Two small supports hold an ultrasonic sensor upright on a 3 mm plate that swings from side to side; 2,000 a year. Datum: the plate's top face, at the middle of the sensor board's thickness, x forward.

The plate has an 8.3 x 3.3 mm slot for each support, its long side along x and centred on the datum. The board is 1.6 mm thick and its lower edge should rest at plate level. On its front, directly over the support, sits a 16 mm round transducer whose lowest point is 2 mm up. On its back, chips start 5.6 mm up. The sensor weighs about 8 g and should stay square to the plate, yet be easy to change.

All the shape lies in one profile, so the block is laser-cut from 3 mm acrylic and stood on edge in the plate's slot.

An 8 mm tenon fills the plate's thickness, and a 2 mm shoulder at the back stops it at the right depth. The board drops into a 1.8 mm slot, 0.2 mm wider than itself, whose floor is level with the plate.

Behind the board the block rises 5 mm, as high as it can while clearing the chips by 0.6 mm. In front a toe rises 1.9 mm and ends 0.1 mm under the transducer, which it props if the sensor is pushed forward and down.

Corners are chamfered 0.5 mm, which helps the tenon into the plate and the board into its slot. A bead of hot-melt on each block, run onto both the board and the plate, keeps the sensor down and peels off to change it. It also keeps the block upright: with 0.3 mm of play in the plate and a shoulder only at the back, a loose block would let the sensor nod forward by about 6 degrees.

The model, in CadQuery:

```python
"""Sensor block. Flat in XY, where y is up from the plate; the origin is the middle of the slot's floor, which lies flush with the plate's top face."""

import cadquery as cq

SHEET = 3  # extruded acrylic, ISO 7823-2: 2.85 to 3.15
TENON_L = 8
LEAD_IN = 0.5
SENSOR_H = 20
SENSOR_T = 1.6
EYE_D = 16
BLOCK_SLOT = SENSOR_T + 0.2
BLOCK_BACK, BLOCK_H, BLOCK_TOE = 6, 5, (SENSOR_H - EYE_D) / 2 - 0.1  # the toe props a transducer

tenon, slot = TENON_L / 2, BLOCK_SLOT / 2
outline = [(-tenon, -SHEET), (tenon, -SHEET), (tenon, BLOCK_TOE), (slot, BLOCK_TOE), (slot, 0), (-slot, 0), (-slot, BLOCK_H),
           (-BLOCK_BACK, BLOCK_H), (-BLOCK_BACK, 0), (-tenon, 0)]
block = (
    cq.Workplane("XY")
    .polyline(outline)
    .close()
    .extrude(SHEET)
    .edges("|Z")
    .filter(lambda e: abs(e.Center().y) > LEAD_IN)
    .chamfer(LEAD_IN)
)

result = block
```
